A 3 kg screw feeder, 125 mm wide and 180 deep, stands on this base on a machine's deck, and its pick point must be set to within 0.5 mm under a robot's bit, whose nozzle has a 5 mm mouth for the screw's 4 mm head. From that point, the feeder reaches from 20 in front to 160 behind; the deck has M4 threads at ±72, 18 in front; and separate stops hold the feeder, with M4 screws at ±26, 25.5 in front, at ±20, 167 behind, and at ±68.5, 6 and 46 behind. Moving tables pass on both sides, 96 mm from the centre line, and from 74 mm outward at 37 mm above the deck. With 300 machines a year, one tray is needed for each.

Setting the pick point is the real task, so the tray moves and the feeder stays fixed to it. Its two deck holes are 7 mm wide for M4 screws, which gives 1.5 mm in every direction. Wide washers bridge the holes once the place is found.

The tray is a plain plate of 6061-T6, 10 mm thick, cut by laser, with the holes finished in a drilling jig. The thickness lets the stops' M4 screws thread straight into it, without nuts underneath, so it lies flat on the deck.

At 162 × 206 mm it holds all the stops and stays 15 mm clear of the passing tables. Both deck screws are at the front corners, beside the feeder and not under it. The tray can therefore be shifted with the feeder in place.

CAD program (FreeCAD, mm):

```python
"""Feeder tray. The pick point lies at x = 0, y = 304, the deck at z = 0, and y grows toward the feeder's rear."""

import FreeCAD as App
import Part
from FreeCAD import Vector

FEEDER_HALF = 62.5
FEEDER_Y = (284, 464)
TRAY_HALF, TRAY_Y, TRAY_T = 81, (271, 477), 10
END_STOP, END_STOP_SCREWS, SIDE_STOP, SIDE_STOP_SCREWS, SIDE_STOP_Y = (80, 11, 15), 52, (60, 12, 25), 40, 330
TRAY_SCREWS, TRAY_HOLE = [(-72, 286), (72, 286)], 7  # wide holes, to set the pick point on the line that the bit sweeps
FEEDER_PLAY = 1


def grid(dx, dy, x=0, y=0):
    """The four corners of a screw pattern."""
    return [(x + a * dx / 2, y + b * dy / 2) for a in (-1, 1) for b in (-1, 1)]


def both(half):
    return -half, half


def drill(shape, points, d, depth):
    return shape.cut([Part.makeCylinder(d / 2, depth, Vector(x, y, 0)) for x, y in points])


END_STOP_Y, REAR_STOP_Y = FEEDER_Y[0] - END_STOP[1] / 2, FEEDER_Y[1] + FEEDER_PLAY + SIDE_STOP[1] / 2
SIDE_STOP_X = FEEDER_HALF + SIDE_STOP[1] / 2
END_STOP_POINTS = [(x, END_STOP_Y) for x in both(END_STOP_SCREWS / 2)]
REAR_STOP_POINTS = [(x, REAR_STOP_Y) for x in both(SIDE_STOP_SCREWS / 2)]
SIDE_STOP_POINTS = grid(2 * SIDE_STOP_X, SIDE_STOP_SCREWS, 0, SIDE_STOP_Y)


def make_feeder_tray():
    tray = Part.makeBox(2 * TRAY_HALF, TRAY_Y[1] - TRAY_Y[0], TRAY_T, Vector(-TRAY_HALF, TRAY_Y[0], 0))
    tray = tray.makeFillet(3, [e for e in tray.Edges if abs(e.Length - TRAY_T) < 1e-6])
    tray = drill(tray, END_STOP_POINTS + REAR_STOP_POINTS + SIDE_STOP_POINTS, 4, TRAY_T)
    return drill(tray, TRAY_SCREWS, TRAY_HOLE, TRAY_T)


result = make_feeder_tray()
Part.show(result)
```
